A reducer's output shaft leaves the housing through this removable cover, which holds a 30206 bearing's cup (62 mm outside, 14 mm wide, 49.5 mm inside at its back) and a 32 × 52 × 7 mm lip seal, both replaceable, the seal from outside. From the shaft axis and the cover's seat on its 0.46 mm shims, the cup's back lies 1 mm outward, the seal's track 3 to 12 mm and a sprocket hub 26.5 mm; the housing has a 92 mm H7 bore, four 5/16 in threads on a 107 mm circle on the vertical and horizontal centre lines, and a lug bar 63 mm below the axis. The bearing loads it with about 6 kN radially, mostly downward, and 2 kN outward, oil at up to 93 °C stands above the seal's lower edge and must not drip, and the yearly need is 1,000.

Bearing, seal and housing bore must share one axis, so one grey iron casting ties them together. Sand casting gives the stepped round form cheaply at 1,000 a year. Spigot, flange face and cup seat are turned in one chucking, which keeps them true to each other.

The 91.99 mm spigot locates the cover in its bore. About 4.7 mm of it engages, so 6 kN presses it with 6,000 / (92 × 4.7) = 14 MPa. The cup sits almost wholly inside the housing, in a hub 76 mm across, which keeps the cover short outside.

The cup rests on a shoulder with a 55 mm opening. This leaves 2.8 mm of the cup's back bare, with 3 mm of depth behind it for a puller's claws.

The seal's 52 mm bore opens outward and ends at a 1 mm step, so the seal cannot be driven in too far. Its boss ends 14 mm from the seat, 12.5 mm short of the sprocket hub. The 124 mm flange clears the lug bar by 1 mm.

CAD program (CadQuery, mm):

```python
"""Open gear carrier."""

import cadquery as cq

GEAR_BORE = 92
GEAR_BEARING = dict(od=62, cup=14)
SCREW_HOLE, SCREWS = 8.5, 4
CUP_GRIP = 0.02
GEAR_CARRIER = dict(d=124, flange=6.5, circle=107, start=0, seal=52,
                    bore=GEAR_BORE, play=0.01, spigot=6, hub=76, cup_z=1, shoulder=55, floor=4, bearing=GEAR_BEARING)
OUTPUT_BOSS = (70, 64, 7.5)
SEAL_DEPTH, SEAL_STEP, SEAL_LEAD = 7.5, 1, 0.35  # seal seats to DIN 3760, with a stop and a lead-in

size = GEAR_CARRIER
boss = OUTPUT_BOSS

rim, spigot, cup = size["d"] / 2, (size["bore"] - size["play"]) / 2, (size["bearing"]["od"] - CUP_GRIP) / 2
seat, seal, shoulder, flange = size["cup_z"], size["seal"] / 2, size["shoulder"] / 2, size["flange"]
mouth, top = seat - size["bearing"]["cup"] - 0.5, flange + boss[2]
hub = [(size["hub"] / 2 - 1, mouth), (size["hub"] / 2, -size["spigot"])]
inner = hub + [(spigot - 0.8, -size["spigot"]), (spigot, 0.8 - size["spigot"]), (spigot, 0), (rim, 0)]
outer = [(boss[1] / 2, top), (boss[0] / 2, flange), (rim, flange)]
throat, stop = seal - SEAL_STEP, top - SEAL_DEPTH
floor = size["floor"]  # leaves room for a puller's claws behind the cup
seal_seat = [(shoulder - 1, floor), (throat, floor), (throat, stop), (seal, stop), (seal, top - 1), (seal + SEAL_LEAD, top)]
bore = [(cup + 0.5, mouth), (cup, mouth + 0.5), (cup, seat), (shoulder, seat)] + seal_seat


def circle_at(r, z):
    """A test for the circular edge of radius r at height z."""
    return lambda e: e.geomType() == "CIRCLE" and abs(e.radius() - r) < 1e-3 and abs(e.Center().z - z) < 1e-3


cover = (
    cq.Workplane("XZ")
    .polyline(inner + outer[::-1] + bore[::-1])
    .close()
    .revolve(360, (0, 0, 0), (0, 1, 0))
)
for (r, z), radius in zip(outer, (1.5, 1.5, 1)):
    cover = cover.edges().filter(circle_at(r, z)).fillet(radius)

screw_holes = (
    cq.Workplane("XY")
    .polarArray(size["circle"] / 2, size["start"], 360, SCREWS)
    .circle(SCREW_HOLE / 2)
    .extrude(flange)
)

result = cover.cut(screw_holes)
```
